Left rear skin of a spray-washing drone, IP55, 100 a year. Datum: centre plane x = 0, tail at y 196, z from the ground; left, at −x, is as one faces the nose.

- Frame face x −53; M3 nuts at (y, z) (−68, 262), (−20, 338), (84, 257), (172, 273).
- Skins: front edge y −92; a cowl above the line (−92, 339) to (120, 409); the right shell at x 0. Its roof ledge takes 2.2 mm screws at x −5, 8 and 48 behind y 120, through foam fitted at 1.4.
- Arm root, 34 across, pushed in later: axis through (−132.4, 191.2, 326.3), 31° back, 5° down. At 28 inboard it steps to 28, with a 3 mm foam ring. Two screws, 53 and 63 inboard, are driven from above; a 10 × 20 rubber plug closes that way.
- Battery, 86 × 138, underside z 264, leaves through the tail past a 3 mm foam frame.
- Camera, 15.5 across, at (−66, 194, 378), looking back and 35° outward.
- Range sensor 30 × 14 × 14, ears 42 apart, at (−63.5, 115.5, 258.5), looking down and 15° outward.
- Through the belly: the keel, y −15 to 15, z 247 to 262, lower only beyond x −48, at the leg; 10 mm pillars at (x, y) (−34, −48) and (−34, −8); a 4 mm lead at (0, −28).
- In the tail: a frame bar, z 246 to 261, out to x −51, with the battery's latch on it, out to x −15.3. The battery's rail, up to z 280, ends at the foam frame.
- In the arm's sleeve: the frame's shoulder, 30 wide, z 315 to 349, which ends 46 inboard.

Water must stay out at an arm, a battery mouth, a roof seam and two sensors, and each faces another way. Sintered PA12 makes all of that in one 1.5 mm shell, which is then painted.

The arm gets a sleeve with an inner wall for its foam ring. Above it, a well with a niche in the hull's side lets a driver reach the two screws, and the rubber plug seals the well.

The tail wall has a groove that holds the foam frame. Its opening clears the battery by 2.5 mm, so the shell never touches the battery. At the roof, a flat under the skin presses the foam strip on the right shell's ledge as the two screws draw it down.

The range sensor lies in a pocket that is open only to the outside. Just its lead passes inward, through a 5 mm hole filled with sealant. Four 10 mm wells bring the M3 screws to the frame.

The belly is sealed with sealant. Its seam at x 0 is 0.3 mm wide, and the keel has 0.6 mm before and behind it and, at the leg, above it; between the legs it lies 2.5 mm above the skin. The keel's notch runs on to x 0, as the skin goes on from the side, past the keel's lower end. Left open, these gaps would let in a jet from below, and IP55 counts jets from every side. So they are filled once the skins are on, with those at the lead and the tail bar, and those at the pillars as these go in. Only 10 mm at x 0 along the keel's front and rear edges stays open, where the hull drains through the 2.5 mm; the seam's 0.3 mm would hold the water back. The plates that hang on the pillars cover both drains from below. To take a skin off, one cuts the sealant, and renews it afterwards.

The part in FreeCAD (millimetres):

```python
"""Left shell."""

import math
import FreeCAD as App
import Part
from FreeCAD import Vector

REAR_ROTOR = (380, 340, 301)  # where tube axis and rotor axis cross
REAR_SWEEP = 31
REAR_REACH = 290  # from the root knuckle's shoulder to the rotor axis
DROOP, SKEW, FOLD = 5, 10, 110
PAN_Y = -28
WALL, SEAM = 1.5, 0.3
LAP = 3
LAP_GAP = 0.3
LAP_T = 1
HULL = [  # y, half width at the belt, half width at the top, bottom, belt, top, radius of the top edge
    (-196, 59, 57, 298, 400, 455, 4), (-170, 59, 57, 273, 400, 455, 4), (-140, 59, 57, 266, 400, 455, 4),
    (-95, 60.5, 58, 256, 395, 455, 4), (-50, 62.5, 59, 243, 388, 454, 5), (-15, 66, 58, 243, 378, 446, 9),
    (60, 73, 60, 243, 368, 433, 13), (140, 77, 60, 243, 358, 418, 14), (196, 73, 54, 243, 352, 410, 14)]
BILGE_R, BELT_R = 12, 60
TAIL_Y = HULL[-1][0]
NOSE_SEAM_Y, YOKE_SEAM_Z, COWL_END = -92, 339, (120, 409)
REAR_FAIRING = [(-2.3, 19, 19, 2), (-18, 20.5, 20.5, 2.2), (-34, 24, 24, 2.6), (-50, 27.5, 27, 3), (-70, 28.5, 29, 3.2), (-90, 26, 29, 3.2)]  # station, half width, half height, squareness
CAMERA_D, CAMERA_RING, CAMERA_L = 15.5, 20, 14
SEAL_GAP = 1.4
SPINE_AT, SPINE_SLOPE, SPINE_W, SPINE_L, SPINE_SCREWS = (120, 418.6), 8.6, 10, (-3, 75), (8, 48)  # the left roof is screwed down on a ledge of the right one
BAY_SEAL_T = 3
BAY_SEAL_OUT = 5
BAY_PLAY = 2.5
BUNG_AT, BUNG_D, BUNG_L = 30, 10, 5  # one rubber bung closes the well over each rear knuckle's screws: height over the arm's axis, width, depth
SIDE_SCREWS = [(-20, 338), (-68, 262), (84, 257), (172, 273)]
PANEL_DEPTH = 0.5
SIDE_PANELS = [[(122, 286), (163, 286), (163, 302), (140, 302)], [(100, 266), (163, 266), (163, 282), (118, 282)]]  # y, z
PLATE_X, PLATE_T = 51, 2
RAIL_Z = 261
KEEL_HALF = 15
EAR_TOP = 262
TAIL_BAR_Z = (246, 261)
BAY_SEAL_Y = TAIL_Y - WALL - BAY_SEAL_T
BATTERY = (86, 240, 138)
BATTERY_EDGES = (9, 4)
BATTERY_Z = 264
RAIL_TOP = 280
PILLARS = [(34, PAN_Y + y * 20) for y in (-1, 1)]
RANGER = (30, 14, 14)
RANGER_FOOT, RANGER_SPLAY, RANGER_PITCH = Vector(-63.5, 115.5, 258.5), 15, 42  # in the left bilge, looking down and outward, clear of the hose, the payload lead and the skid
KNUCKLE_SCREWS = (-53, -63)
NECK_D = 28
NECK_END = -28
ROOT_D = 34
PIN_AT = (8, -12)
TONGUE_R = 7
SLOT_END = PIN_AT[1] - (TONGUE_R - (ROOT_D / 2 - PIN_AT[0]) * math.cos(math.radians(FOLD))) / math.sin(math.radians(FOLD))
CATCH_W = 5
CATCH_HUMP = -6.3
ROOT_WALL = (NECK_END - 4.2, NECK_END - 2.2)
CLEAR = {2.5: 2.9, 3: 3.4, 4: 4.5, 5: 5.5}
PRINT_PLAY = 0.4
PILOT = {2.2: 1.7, 2.9: 2.3}  # for thread-forming screws
LATCH_HALF = 12
X, Y, Z = Vector(1, 0, 0), Vector(0, 1, 0), Vector(0, 0, 1)


def sin(degrees):
    return math.sin(math.radians(degrees))


def cos(degrees):
    return math.cos(math.radians(degrees))


def spot(frame, *point):
    """A point of a frame, in the coordinates that the frame stands in."""
    return frame.multVec(Vector(*point))


def way(frame, *direction):
    return frame.Rotation.multVec(Vector(*direction))


def axes(at, x, z):
    """A frame from its origin, x and z."""
    return App.Placement(at, App.Rotation(x, z.cross(x), z, "ZXY"))


def arm_frames():
    """Of the right rear arm: hinge (z outward, x to the side it folds to, y downward) and root (as hinge, not skewed)."""
    out = Vector(cos(REAR_SWEEP) * cos(DROOP), sin(REAR_SWEEP) * cos(DROOP), -sin(DROOP))
    inward = out.cross(Z).normalize()
    up = inward.cross(out).normalize()
    at = Vector(*REAR_ROTOR) - out * REAR_REACH
    return axes(at, inward * cos(SKEW) + up * sin(SKEW), out), axes(at, inward, out)


HINGE, ROOT = arm_frames()
BUNG = HINGE * axes(Vector(0, -BUNG_AT, sum(KNUCKLE_SCREWS) / 2), Z, -Y)
SPINE = App.Placement(Vector(0, *SPINE_AT), App.Rotation(X, -SPINE_SLOPE))
RANGER_AT = axes(RANGER_FOOT, Y, Vector(-sin(RANGER_SPLAY), 0, -cos(RANGER_SPLAY)))


def both(points):
    """A whole outline from its right half."""
    return [*points, *[(-a, b) for a, b in reversed(points) if a]]


def rounded(points, radii):
    """A closed wire through points, with a radius at each corner."""
    corners = []
    for k, (p, r) in enumerate(zip(points, radii)):
        u = (points[k - 1] - p).normalize()
        v = (points[(k + 1) % len(points)] - p).normalize()
        half = u.getAngle(v) / 2
        reach = r / math.tan(half)
        middle = p + (u + v).normalize() * (r / math.sin(half) - r)
        corners.append((p + u * reach, middle, p + v * reach))
    edges = []
    for k, (start, middle, end) in enumerate(corners):
        edges.append(Part.Arc(start, middle, end).toShape())
        edges.append(Part.LineSegment(end, corners[(k + 1) % len(corners)][0]).toShape())
    return Part.Wire(edges)


def side_prism(points, xs, radius=0):
    """From an outline (y, z) seen from the side."""
    corners = [Vector(xs[0], y, z) for y, z in points]
    wire = rounded(corners, [radius] * len(corners)) if radius else Part.makePolygon(corners + corners[:1])
    return Part.Face(wire).extrude(Vector(xs[1] - xs[0], 0, 0))


def tail_prism(points, ys):
    """From an outline (x, z) seen from the tail."""
    corners = [Vector(x, ys[0], z) for x, z in points]
    return Part.Face(Part.makePolygon(corners + corners[:1])).extrude(Vector(0, ys[1] - ys[0], 0))


def block(xs, ys, zs, frame=App.Placement()):
    box = Part.makeBox(xs[1] - xs[0], ys[1] - ys[0], zs[1] - zs[0], Vector(xs[0], ys[0], zs[0]))
    return box.transformed(frame.toMatrix())


def rod(at, along, d, start, end):
    return Part.makeCylinder(d / 2, end - start, Vector(at) + along * start, along)


def slot(pitch, wide, start, end, frame):
    """A prism with round ends, long in the frame's x."""
    a, r = pitch / 2, wide / 2
    wire = Part.Wire([
        Part.LineSegment(Vector(-a, -r, start), Vector(a, -r, start)).toShape(),
        Part.Arc(Vector(a, -r, start), Vector(a + r, 0, start), Vector(a, r, start)).toShape(),
        Part.LineSegment(Vector(a, r, start), Vector(-a, r, start)).toShape(),
        Part.Arc(Vector(-a, r, start), Vector(-a - r, 0, start), Vector(-a, -r, start)).toShape()])
    return Part.Face(wire).extrude(Vector(0, 0, end - start)).transformed(frame.toMatrix())


def hull_row(y):
    """The hull's sizes at y, on curves through HULL that never overshoot."""
    k = min(max(sum(r[0] <= y for r in HULL) - 1, 0), len(HULL) - 2)
    rates = [[(v - u) / (b[0] - a[0]) for u, v in zip(a, b)] for a, b in zip(HULL, HULL[1:])]
    slopes = [rates[0], *([2 * p * q / (p + q) if p * q > 0 else 0 for p, q in zip(a, b)] for a, b in zip(rates, rates[1:])), rates[-1]]
    h = HULL[k + 1][0] - HULL[k][0]
    t = (y - HULL[k][0]) / h
    return [(1 + 2 * t) * (1 - t) ** 2 * a + t * (1 - t) ** 2 * h * p + t * t * (3 - 2 * t) * b + t * t * (t - 1) * h * q for a, b, p, q in zip(HULL[k], HULL[k + 1], slopes[k], slopes[k + 1])]


def hull_x(y, z):
    _, wide, narrow, _, belt, top, _ = hull_row(y)
    return wide - (wide - narrow) * max(z - belt, 0) / (top - belt)


def hull_section(y, wall):
    _, wide, narrow, low, belt, top, edge = hull_row(y)
    chin = math.hypot(1, (hull_row(y + 1)[3] - hull_row(y - 1)[3]) / 2)
    points = both([(wide - wall, low + wall * chin), (wide - wall, belt), (narrow - wall, top - wall)])
    radii = [r - wall for r in (BILGE_R, BELT_R, edge, edge, BELT_R, BILGE_R)]
    return rounded([Vector(x, y, z) for x, z in points], radii)


def fuselage(wall=0):
    """The body's outside, or with a wall the room in it."""
    stations = [HULL[0][0] + k * (TAIL_Y - wall - HULL[0][0]) / 17 for k in range(18)]
    return Part.makeLoft([hull_section(s, wall) for s in stations], True, False, False, 8)


def fairing(wall=0):
    """The hull's sleeve round an arm's root."""
    rays = [(cos(a), sin(a)) for a in range(0, 360, 15)]
    sections = []
    for n, (u, wide, high, square) in enumerate(REAR_FAIRING):
        station = u - 3 * wall * (n == 0) - wall * (n == len(REAR_FAIRING) - 1)
        points = []
        for c, s in rays:
            r = (abs(c) ** square + abs(s) ** square) ** (-1 / square)
            points.append(spot(ROOT, c * r * (wide - wall), s * r * (high - wall), station))
        curve = Part.BSplineCurve()
        curve.interpolate(Points=points, PeriodicFlag=True)
        sections.append(Part.Wire([curve.toShape()]))
    return Part.makeLoft(sections, True, False, False, 8)


def shell(points, xs):
    """The skin within an outline seen from the side, with the sleeve of the rear arm."""
    skin = fuselage().fuse(fairing()).common(side_prism(points, xs))
    skin = skin.cut(fuselage(WALL))
    skin = skin.cut(fairing(WALL).cut(block((-40, 40), (-40, 40), ROOT_WALL, HINGE)))
    out = way(HINGE, 0, 0, 1)
    return skin.cut([
        rod(HINGE.Base, out, ROOT_D + 0.8, ROOT_WALL[1], 0),
        rod(HINGE.Base, out, NECK_D + 1.4, ROOT_WALL[0] - 1, 0),
        block((0, 30), (-8, 8), (SLOT_END - 5, 0), HINGE),  # window for the folded tongue
        block((-CATCH_W / 2 - 0.6, CATCH_W / 2 + 0.6), (0, 30), (CATCH_HUMP - 8, 0), HINGE),  # for the catch's hump
        rod(spot(HINGE, 0, 0, ROOT_WALL[1] + 2), way(HINGE, 0, 1, 0), 3, 0, 30)])  # drain


def lap(part, seam, xs):
    """A lip behind a seam, which reaches under the shell to the left of the line (y, z) and sheds what water gets through."""
    def beside(off):
        ways = [Vector(a[1] - b[1], b[0] - a[0], 0).normalize() for a, b in zip(seam, seam[1:])]
        corners = [Vector(p[0], p[1], 0) + (u + v) * (off / (1 + u.dot(v))) for p, u, v in zip(seam, [ways[0], *ways], [*ways, ways[-1]])]
        return [(p.x, p.y) for p in corners]

    for (outer, inner), (a, b) in (((WALL - 0.5, WALL + LAP_GAP + LAP_T / 2), (-LAP, -0.5)), ((WALL + LAP_GAP, WALL + LAP_GAP + LAP_T), (0.5 - LAP, LAP))):
        strip = side_prism([*beside(a), *beside(b)[::-1]], xs)
        part = part.fuse(strip.common(fuselage(outer)).cut(fuselage(inner)))
    return part.removeSplitter()


def side_bosses(part, places):
    """Wells that reach in to the side plates, each for an M3 screw."""
    for y, z in places:
        at, out = (PLATE_X + PLATE_T, y, z), hull_x(y, z) - PLATE_X - PLATE_T
        part = part.fuse(rod(at, X, 10, 0, out - 0.8))
        part = part.cut(rod(at, X, 6.6, 2, out + 3))
        part = part.cut(rod(at, X, CLEAR[3], -1, 3))
    return part.removeSplitter()


def camera_boss(part, at, out):
    boss = rod(at, out, CAMERA_RING, -CAMERA_L - 2, -1.2)
    boss = boss.fuse(Part.makeCone(CAMERA_RING / 2, CAMERA_RING / 2 - 1.2, 1.2, at - out * 1.2, out))
    part = part.fuse(boss).removeSplitter()
    part = part.cut(rod(at, out, CAMERA_D + PRINT_PLAY, -CAMERA_L - 0.5, 5))
    return part.cut(rod(at, out, 9, -CAMERA_L - 6, 0))


def bay_frame(more):
    """A line so far outside the battery's section, with square lower corners."""
    half, top, bevel = BATTERY[0] / 2 + more, BATTERY_Z + BATTERY[2] + more, BATTERY_EDGES[1] + more * (2 - math.sqrt(2))
    return both([(half, BATTERY_Z - more), (half, top - bevel), (half - bevel, top)])


def battery_section(less=0):
    wide, high = BATTERY[0] / 2 - less, BATTERY[2] - less
    low, top = (edge - less * (2 - math.sqrt(2)) for edge in BATTERY_EDGES)
    half = [(wide - low, less), (wide, less + low), (wide, high - top), (wide - top, high)]
    return both([(x, BATTERY_Z + z) for x, z in half])


def bay_mouth(part):
    """The battery's way through the tail wall, with the groove for its seal."""
    rim = tail_prism(bay_frame(BAY_SEAL_OUT + 2.5), (TAIL_Y - 0.5, BAY_SEAL_Y - 1.3))
    rim = rim.cut(block((-60, SEAM / 2), (0, 210), (200, 470)))
    rim = rim.cut(block((0, 60), (0, BAY_SEAL_Y), (200, RAIL_TOP + 1)))  # lower down, the rail's end backs the seal
    part = part.fuse(rim).removeSplitter()
    part = part.cut(tail_prism(bay_frame(BAY_SEAL_OUT), (TAIL_Y - WALL, BAY_SEAL_Y)))
    part = part.cut(tail_prism(battery_section(-BAY_PLAY), (BAY_SEAL_Y - 2, BAY_SEAL_Y + 8)))
    part = part.cut(block((-1, PLATE_X + 0.3), (BAY_SEAL_Y - 2, 210), (TAIL_BAR_Z[0] - 0.3, RAIL_Z + 0.3)))
    return part.cut(block((-1, BATTERY[0] / 2 - BATTERY_EDGES[0] + 1), (BAY_SEAL_Y - 2, 210), (RAIL_Z, BATTERY_Z)))


def bung_well(part):
    """Over the rear knuckle's screws, with a niche in the hull's side for the driver."""
    pitch = KNUCKLE_SCREWS[0] - KNUCKLE_SCREWS[1]
    niche = slot(pitch, BUNG_D + 7, -BUNG_L - 1, 45, BUNG).common(fuselage(0.5))
    part = part.fuse(niche)
    part = part.fuse(slot(pitch, BUNG_D + 4, -BUNG_L - 1, 0, BUNG)).removeSplitter()
    part = part.cut(slot(pitch, BUNG_D + 4, 0, 60, BUNG))
    return part.cut(slot(pitch, BUNG_D, -BUNG_L - 8, 1, BUNG))


def side_shell():
    """What the right and the left shell share, as the right one has it."""
    y, z = COWL_END
    part = shell([(NOSE_SEAM_Y + SEAM, 200), (260, 200), (260, 470), (y + SEAM, 470), (y + SEAM, z), (NOSE_SEAM_Y + SEAM, YOKE_SEAM_Z)], (SEAM / 2, 150))
    part = lap(part, [(NOSE_SEAM_Y + 2 * LAP, YOKE_SEAM_Z + (z - YOKE_SEAM_Z) * 2 * LAP / (y - NOSE_SEAM_Y)), (y, z), (y, 470)], (SEAM, 150))
    for panel in SIDE_PANELS:
        part = part.cut(side_prism(panel, (60, 90), 2).cut(fuselage(PANEL_DEPTH)))
    part = side_bosses(part, SIDE_SCREWS)
    part = camera_boss(part, Vector(66, TAIL_Y - 2, 378), Vector(sin(35), cos(35), 0))
    part = bay_mouth(part)
    part = part.cut(block((-1, LATCH_HALF + 4), (TAIL_Y - 2.5, 210), (230, RAIL_Z)))
    part = part.cut(block((-1, 100), (-KEEL_HALF - 0.6, KEEL_HALF + 0.6), (220, EAR_TOP + 0.6)))  # the keel's way in from the side; filled with sealant at assembly, save two drains at x 0
    part = bung_well(part)
    for x, y in PILLARS:
        part = part.cut(rod((x, y, 235), Z, 11, 0, 15))
    return part.cut(rod((0, PAN_Y, 235), Z, 12, 0, 15))  # payload lead


def spine_land(part, xs, end):
    """A flat under the roof, from under the cowl's lip to a station."""
    part = part.fuse(block(xs, (SPINE_L[0], 2), (0, 0.6), SPINE))
    return part.fuse(block(xs, (1, end), (0, 1.8), SPINE)).removeSplitter()


def ranger_pocket(start, end, more):
    a, b = RANGER[0] / 2 + more, RANGER[1] / 2 + more
    corners = [Vector(x, y, start) for x, y in ((-a, -b), (a, -b), (a, b), (-a, b))]
    body = Part.Face(rounded(corners, [2 + more] * 4)).extrude(Vector(0, 0, end - start))
    body = body.transformed(RANGER_AT.toMatrix())
    return body.fuse(slot(RANGER_PITCH, 7 + 2 * more, start, end, RANGER_AT)).removeSplitter()


side = side_shell().mirror(Vector(0, 0, 0), X)
side = spine_land(side, (-SPINE_W - 0.3, -SEAM / 2), SPINE_L[1] + 1)
side = side.cut(block((-SPINE_W - 0.3, 1), (SPINE_L[0] - 1, SPINE_L[1] + 0.2), (-SEAL_GAP - 0.3, 0), SPINE))
side = side.cut(block((-SPINE_W - 0.3, 1), (SPINE_L[0] - 1, SPINE_L[1] - BAY_SEAL_T + 1), (-6, 0), SPINE))
for u in SPINE_SCREWS:
    at, up = spot(SPINE, -SPINE_W / 2, u, 0), way(SPINE, 0, 0, 1)
    side = side.cut(rod(at, up, 2.5, -1, 5))
    side = side.cut(rod(at, up, 4.8, WALL, 5))

# for the downward ranger, open only to the outside; its lead's hole is filled with sealant
pocket = ranger_pocket(-WALL, RANGER[2] + 5, PRINT_PLAY + WALL).common(fuselage(0.5))
side = side.fuse(pocket).removeSplitter()
side = side.cut(ranger_pocket(0, RANGER[2] + 10, PRINT_PLAY))
out = way(RANGER_AT, 0, 0, 1)
for s in (1, -1):
    at = spot(RANGER_AT, s * RANGER_PITCH / 2, 0, 0)
    side = side.fuse(rod(at, -out, 7, 0, 9.7))
    side = side.cut(rod(at, -out, PILOT[2.9], -1, 8.6))
side = side.cut(rod(RANGER_FOOT, -out, 5, -1, 3))

result = side.removeSplitter()
Part.show(result)
```
